This board carries every sounding part of a quiet robotic instrument. Datum: underside, centre line, above the cart's axle; y to the rear.

- Supports: upright 18 mm steel sleeve at y -356; 16 x 24 mm sockets in both long edges at y 155, 18.4 up.
- Eight 40 mm fans below, holes at 32 mm, y -320 to 114, pitch 62. Each sucks from above through a whistle can, 32 across, 16 high, 5 mm clear of it.
- String tuner on top at (45, -457): 10 mm roller down through 28 mm of the board; plate 18 x 43 mm, screws at (45, -472 and -438).
- Screwed below: horns at (±32, -222), (0, -162), (±40, 109.5 and 135.5); peg block (-17, 202 and 236); motors (12.75, -408±8), (-15.75, 166±8); magnets (-46, -53/-95/-137 ±15.5), (-46, -292±19.4); cable ties (-16, -289/-227/-103/21), (-50, -179.2).
- Room: 160 mm wide.
- Load: 300 N down anywhere. One a year.

Wood takes screws anywhere, so some sixty small fixings need only pilot holes. I choose mahogany, 768 x 120 x 35 mm with round ends, routed from both sides.

The whistles set the thickness. Each can lies in a 33 mm bore, 21 deep, which leaves 5 mm above the fan. The 14 mm of wood over it holds a 24 mm air inlet flared to 30; the last seat is opened to 42 and 48 mm. A shallow recess round each bore takes the fan's seal. The thickness also leaves more than 8 mm of wood above and below the edge sockets.

At the front end, 157 mm beyond the sleeve, 300 N gives 47 N m. Even across a fan seat, with about 80 mm of width left, that is under 3 MPa.

At the tuner the top is cut down 7 mm to leave the 28 mm asked for. The socket holes are drilled from the edges in a jig. Oil seals the surface; the glue seats stay bare.

The part in FreeCAD (millimetres):

```python
"""Plank. z = 0 is the underside; x and y are the cart's."""

import FreeCAD as App
import Part
from FreeCAD import Vector
from math import cos, radians, sin

SIDES = (-1, 1)
TUBE = 25
AXLE_Z = 200
RAIL_TOP = AXLE_Z + TUBE / 2
HANDLE_LEAN = 26
HANDLE_Y = 29
TRUNNION_AT = 288
TRUNNION_Y = HANDLE_Y + TRUNNION_AT * sin(radians(HANDLE_LEAN))
TRUNNION_Z = RAIL_TOP + TRUNNION_AT * cos(radians(HANDLE_LEAN))
POST_Y = -356
BEAM_TOP = 447
FLANGE_T = 6
SHANK_HOLE = 18.1
PLANK_L, PLANK_W, PLANK_T, PLANK_Y = 768, 120, 35, -129
PLANK_Z = BEAM_TOP + FLANGE_T
SEATS = [-320 + 62 * n for n in range(8)]
SEAT_BORE, SEAT_MOUTH = 24, 30
BASS_BORE, BASS_MOUTH, BASS_DEPTH = 42, 48, 12
PLENUM_D, PLENUM_DEPTH = 33, 21  # leaves 5 between can and fan
SOCKET_L = 24
SOCKET_HOLE = 16.1
FAN_PITCH = 32
RECESS_D = 40.4
RECESS_DEPTH = 1.4
FAN_HOLES = [(sx * FAN_PITCH / 2, sy * FAN_PITCH / 2) for sy in SIDES for sx in SIDES]
FRONT_HORN = (0, -196, 345)
FRONT_HANGERS = [(-32, -26), (32, -26), (0, 34)]
REAR_HORN = (0, 73.5, 366)
REAR_FOOT_SCREWS = [(s * 40, y) for s in SIDES for y in (36, 62)]
WHEEL_XS = (41, 44)  # distance from the centre line to the wheel with which each motor rubs its string
MOTOR_YS = (-408, 166)
SHAFT_L = 12
FLAT_L = 8
BRACKET_SCREWS = [(-20, s * 8) for s in SIDES]
RUB_HUB_L = 0.5
TOOTH_W = FLAT_L - RUB_HUB_L
MOTOR_FACE_XS = [x + TOOTH_W / 2 - SHAFT_L for x in WHEEL_XS]
TUNER_X = 45
TUNER_Y = -457
NOTCH_DEPTH, NOTCH_X, NOTCH_FRONT, NOTCH_REAR, NOTCH_R = 7, 34, -480, -430, 4
TUNER_WOOD = PLANK_T - NOTCH_DEPTH
TUNER_SCREWS = (-15, 19)
ROLLER_HOLE = 10.3
BLOCK_FACE_X = -1
BLOCK_Y = 219
BLOCK_SCREWS = [(-16, s * 17) for s in SIDES]
MAGNET_X, SHAKER_YS, BELL_Y = -30, (-95, -137, -53), -292
BELL_SCALE = 1.25
MAGNET_SCREW = (16, 15.5)
LOOM_Y = -161
LANE_X = -26.5
PLANK_TIES = [(LANE_X + 10.5, (SEATS[n] + SEATS[n + 1]) / 2) for n in (0, 1, 3, 5)]
LOOM_TIE = (-50, LOOM_Y - 18.2)  # carries all leads where they leave the plank
PILOTS = [
    (2, 14, [(x, seat + y) for seat in SEATS for x, y in FAN_HOLES]),
    (2, 17, [(MAGNET_X - MAGNET_SCREW[0], y + s * MAGNET_SCREW[1] * k) for y, k in [*((y, 1) for y in SHAKER_YS), (BELL_Y, BELL_SCALE)] for s in SIDES]),
    (2, 17, [(s * (face + x), at + s * y) for s, face, at in zip((1, -1), MOTOR_FACE_XS, MOTOR_YS) for x, y in BRACKET_SCREWS]),
    (3, 22, [(x, FRONT_HORN[1] + y) for x, y in FRONT_HANGERS]),
    (3, 22, [(x, REAR_HORN[1] + y) for x, y in REAR_FOOT_SCREWS]),
    (3, 22, [(BLOCK_FACE_X + x, BLOCK_Y + y) for x, y in BLOCK_SCREWS]),
    (2, 17, PLANK_TIES + [LOOM_TIE]),
]
TUNER_PILOT = (1.6, 11)


def pilot_hole(d, depth):
    """A blind hole from z = 0 down, with its drill point."""
    point = 0.3 * d
    bore = Part.makeCylinder(d / 2, depth, Vector(0, 0, -depth))
    return bore.fuse(Part.makeCone(0, d / 2, point, Vector(0, 0, -depth - point)))


def countersink(bore, mouth, y):
    """The 90 degree mouth of a bore in the top of the plank."""
    depth = (mouth - bore) / 2
    return Part.makeCone(bore / 2, mouth / 2, depth, Vector(0, y, PLANK_T - depth))


r = PLANK_W / 2
front = PLANK_Y - PLANK_L / 2 + r
rear = PLANK_Y + PLANK_L / 2 - r
outline = Part.Wire([
    Part.LineSegment(Vector(r, front, 0), Vector(r, rear, 0)).toShape(),
    Part.Arc(Vector(r, rear, 0), Vector(0, rear + r, 0), Vector(-r, rear, 0)).toShape(),
    Part.LineSegment(Vector(-r, rear, 0), Vector(-r, front, 0)).toShape(),
    Part.Arc(Vector(-r, front, 0), Vector(0, front - r, 0), Vector(r, front, 0)).toShape(),
])
plank = Part.Face(outline).extrude(Vector(0, 0, PLANK_T))

cuts = []
for y in SEATS:
    cuts.append(Part.makeCylinder(SEAT_BORE / 2, PLANK_T, Vector(0, y, 0)))
    cuts.append(Part.makeCylinder(PLENUM_D / 2, PLENUM_DEPTH, Vector(0, y, 0)))
    cuts.append(Part.makeCylinder(RECESS_D / 2, RECESS_DEPTH, Vector(0, y, 0)))
for y in SEATS[:-1]:
    cuts.append(countersink(SEAT_BORE, SEAT_MOUTH, y))
cuts.append(Part.makeCylinder(BASS_BORE / 2, BASS_DEPTH, Vector(0, SEATS[-1], PLANK_T - BASS_DEPTH)))
cuts.append(countersink(BASS_BORE, BASS_MOUTH, SEATS[-1]))
cuts.append(Part.makeCylinder(SHANK_HOLE / 2, PLANK_T, Vector(0, POST_Y, 0)))

notch = Part.makeBox(PLANK_W / 2, NOTCH_REAR - NOTCH_FRONT, NOTCH_DEPTH, Vector(NOTCH_X, NOTCH_FRONT, TUNER_WOOD))
corners = [e for e in notch.Edges if e.BoundBox.ZLength > NOTCH_DEPTH / 2]
cuts.append(notch.makeFillet(NOTCH_R, corners))
cuts.append(Part.makeCylinder(ROLLER_HOLE / 2, PLANK_T, Vector(TUNER_X, TUNER_Y, 0)))
for y in TUNER_SCREWS:
    cuts.append(pilot_hole(*TUNER_PILOT).translated(Vector(TUNER_X, TUNER_Y + y, TUNER_WOOD)))

for s in SIDES:
    socket = pilot_hole(SOCKET_HOLE, SOCKET_L).rotated(Vector(0, 0, 0), Vector(0, 1, 0), s * 90)
    cuts.append(socket.translated(Vector(s * PLANK_W / 2, TRUNNION_Y, TRUNNION_Z - PLANK_Z)))

for d, depth, places in PILOTS:
    pilot = pilot_hole(d, depth).rotated(Vector(0, 0, 0), Vector(1, 0, 0), 180)
    for x, y in places:
        cuts.append(pilot.translated(Vector(x, y, 0)))

result = plank.cut(cuts)
Part.show(result)
```
